This part keeps the upper end of a golf bag in place against the sloping steel tube that forms a trolley's spine.

Datum is the tube's axis at the part's mid height. The tube is 22 mm outside. The nearest point of the bag must stay 57 mm in front of the axis, so that the bag clears a thicker tube further up. Bags are 230 to 280 mm in diameter.

The cradle has to turn about the tube by 24 degrees each way and stay where it is set. Two 5 mm pins cross the tube squarely, 20.5 mm above and below the datum, and stick out 4 mm on each side. They are there to end the swing and to stop it sliding along the tube.

A 25 mm strap is fixed at each side to go round the bag. The bag leans on the cradle with 80 N, shared by both sides. Outdoor use, 3,000 a year.

Two curved arms on a collar do the whole job in one moulding. Glass-filled polypropylene keeps the arms stiff; the mould parts in the middle plane.

The arms follow a radius of 140 mm for 68 degrees each way, which fits the largest bag. They are 46 mm high and 4.2 mm thick, with a rib along the back that makes them 19 mm deep in the middle and about 9 mm near the tips. 40 N at 130 mm bend an arm to about 15 MPa.

The collar is reamed to 22 mm and slit at the back. An M5 screw across the 1.6 mm slit sets the friction that holds the swing. Notches in both ends of the collar ride on the pins: their sides stop the swing at 24 degrees, and their floors keep the cradle from sliding.

Each tip has a slot 27 mm wide for the strap. The tips are cut away underneath, where the strap leaves.

The model, in CadQuery:

```python
"""Upper cradle."""

from math import atan2, cos, degrees, hypot, radians, sin, tan
import cadquery as cq

M5_HOLE = 5.5
SPINE_D = 22
DRAFT = 0.6
CRADLE_H = 46
CRADLE_R = 140
CRADLE_FRONT = 57
CRADLE_ARC = 68
CRADLE_SWING = 24
STOP_PIN_D, CLAMP_Y, CLAMP_HALF, CRADLE_RIB = 5, 21, 4.5, (19, 9)  # the rib reaches that far at the middle and near the tips
CRADLE_WALL, CRADLE_END = 4.2, 11  # each arm ends in a flange
STRAP_W = 25
SIDES = (1, -1)


def slope(height, draft=DRAFT):
    return abs(height) * tan(radians(draft))


def rounded(w, h, r, at=(0, 0)):
    sketch = cq.Sketch().rect(w, h).vertices().fillet(r)
    return cq.Workplane().placeSketch(sketch.moved(cq.Location((at[0], at[1], 0))))


def tapered(profile, height, draft=1):
    """The profile at z = 0, drawn in by the draft on its way up and down."""
    upper = profile.extrude(height, taper=draft)
    return upper.union(upper.mirror("XY"))


def turned(profile):
    """A body of revolution about z from corners (radius, z)."""
    return cq.Workplane("XZ").polyline(profile).close().revolve(360, (0, 0, 0), (0, 1, 0))


def turn(body, angle):
    return body.rotate((0, 0, 0), (0, 0, 1), angle)


CRADLE_TIP = (CRADLE_R * sin(radians(CRADLE_ARC)), -CRADLE_FRONT - CRADLE_R * (1 - cos(radians(CRADLE_ARC))))
STRAP_BAR_R = round(hypot(*CRADLE_TIP)) + 13
STRAP_ANGLE = round(degrees(atan2(CRADLE_TIP[0], -CRADLE_TIP[1]))) - 2  # of each strap's plane from the cradle's middle
STRAP_TURNS = [side * STRAP_ANGLE - 90 for side in SIDES]
CLAMP_SLIT = 1.6


def upper_cradle_moulding():
    """Two arms with a rib along their back and a strap eye at each tip, on a slit collar."""
    half, lean, centre = CRADLE_H / 2, slope(CRADLE_H / 2, 1), -CRADLE_FRONT - CRADLE_R
    r = CRADLE_R

    def arc(profile, angle):
        ring = profile.revolve(2 * angle, (0, 0, 0), (0, 1, 0))
        return turn(ring, 90 - angle).translate((0, centre, 0))

    wall = (
        cq.Sketch()
        .polygon([
            (r, 0), (r + lean, -half), (r + CRADLE_WALL - lean, -half), (r + CRADLE_WALL, 0),
            (r + CRADLE_WALL - lean, half), (r + lean, half), (r, 0),
        ])
        .vertices("<Y or >Y")
        .fillet(1)
    )
    cradle = arc(cq.Workplane("XZ").placeSketch(wall), CRADLE_ARC)

    deep, shift = CRADLE_RIB[0], (CRADLE_RIB[0] - CRADLE_RIB[1]) / (1 - cos(radians(CRADLE_ARC)))
    edge = r + deep - shift
    rib = arc(
        cq.Workplane("XZ")
        .polyline([(r + 2, -1.9), (r + deep + 1, -1.7), (r + deep + 1, 1.7), (r + 2, 1.9)])
        .close(),
        CRADLE_ARC - 1,
    ).intersect(
        turned([(0, -2), (edge - 0.2, -2), (edge, 0), (edge - 0.2, 2), (0, 2)]).translate((0, centre + shift, 0))
    )
    cradle = cradle.union(rib)

    collar_r = SPINE_D / 2 + 4
    collar_end = collar_r - slope(half)
    collar = turned([(0, -half), (collar_end, -half), (collar_r, 0), (collar_end, half), (0, half)])
    clamp = tapered(rounded(2 * CLAMP_HALF, 16, 1, (0, CLAMP_Y - 1)), 10, DRAFT)
    web = tapered(
        cq.Workplane()
        .polyline([(-40, -CRADLE_FRONT - 4), (0, 2 - CRADLE_FRONT), (40, -CRADLE_FRONT - 4), (10, -4), (-10, -4)])
        .close(),
        1.5,
        3,
    )
    brace = tapered(
        cq.Workplane()
        .polyline([(9, -8), (23, -CRADLE_FRONT - 0.5), (26.4, -CRADLE_FRONT - 0.5), (12.4, -8)])
        .close(),
        half - 2,
    )
    cradle = cradle.union(collar).union(clamp).union(web).union(brace).union(brace.mirror("YZ"))

    flange = tapered(rounded(CRADLE_END, CRADLE_WALL, 1.5, (r + CRADLE_END / 2, 0)), half)
    for side in SIDES:
        cradle = cradle.union(turn(flange, 90 - side * CRADLE_ARC).translate((0, centre, 0)))

    eye = tapered(rounded(20, STRAP_W + 11, 4, (STRAP_BAR_R - 8, 0)), 1.9, 3)
    for angle in STRAP_TURNS:
        cradle = cradle.union(turn(eye, angle))

    strap_slot = cq.Workplane().box(3, STRAP_W + 2, 6).translate((STRAP_BAR_R - 3.5, 0, 0))
    # The tips are cut away underneath, where the straps leave.
    relief = (
        cq.Workplane("XZ", origin=(0, 30, 0))
        .polyline([
            (STRAP_BAR_R - 34, -half - 1), (STRAP_BAR_R + 9, -half - 1),
            (STRAP_BAR_R + 9, -2.5), (STRAP_BAR_R - 9, -2.5),
        ])
        .close()
        .extrude(60)
    )
    for angle in STRAP_TURNS:
        cradle = cradle.cut(turn(strap_slot, angle)).cut(turn(relief, angle))
    cradle = cradle.cut(cq.Workplane().cylinder(6, CRADLE_R - 0.1).translate((0, centre, 0)))

    narrow, wide = CLAMP_SLIT / 2, CLAMP_SLIT / 2 + slope(half)
    slit = (
        cq.Workplane("XZ", origin=(0, CLAMP_Y + 11, 0))
        .polyline([(-narrow, 0), (-wide, -half), (wide, -half), (narrow, 0), (wide, half), (-wide, half)])
        .close()
        .extrude(24)
    )
    cradle = cradle.cut(slit)

    # Notches in both ends of the collar ride on two pins, which end the swing.
    depth = STOP_PIN_D + 0.05
    profile = (
        cq.Sketch()
        .rect(40, STOP_PIN_D + 0.1, angle=CRADLE_SWING)
        .rect(40, STOP_PIN_D + 0.1, angle=-CRADLE_SWING)
        .polygon([(0, 0), (18, -7), (18, 7), (0, 0)])
        .polygon([(0, 0), (-18, 7), (-18, -7), (0, 0)])
        .circle(17, mode="i")
        .clean()
    )
    notch = cq.Workplane(origin=(0, 0, half - depth)).placeSketch(profile).extrude(depth)
    return cradle.cut(notch).cut(notch.mirror("XY"))


spine = cq.Workplane().cylinder(2 * CRADLE_H, SPINE_D / 2)
clamp_hole = (
    cq.Workplane("YZ", origin=(-CLAMP_HALF - 1, CLAMP_Y, 0))
    .circle(M5_HOLE / 2)
    .extrude(2 * CLAMP_HALF + 2)
)

result = upper_cradle_moulding().cut(spine).cut(clamp_hole)
```
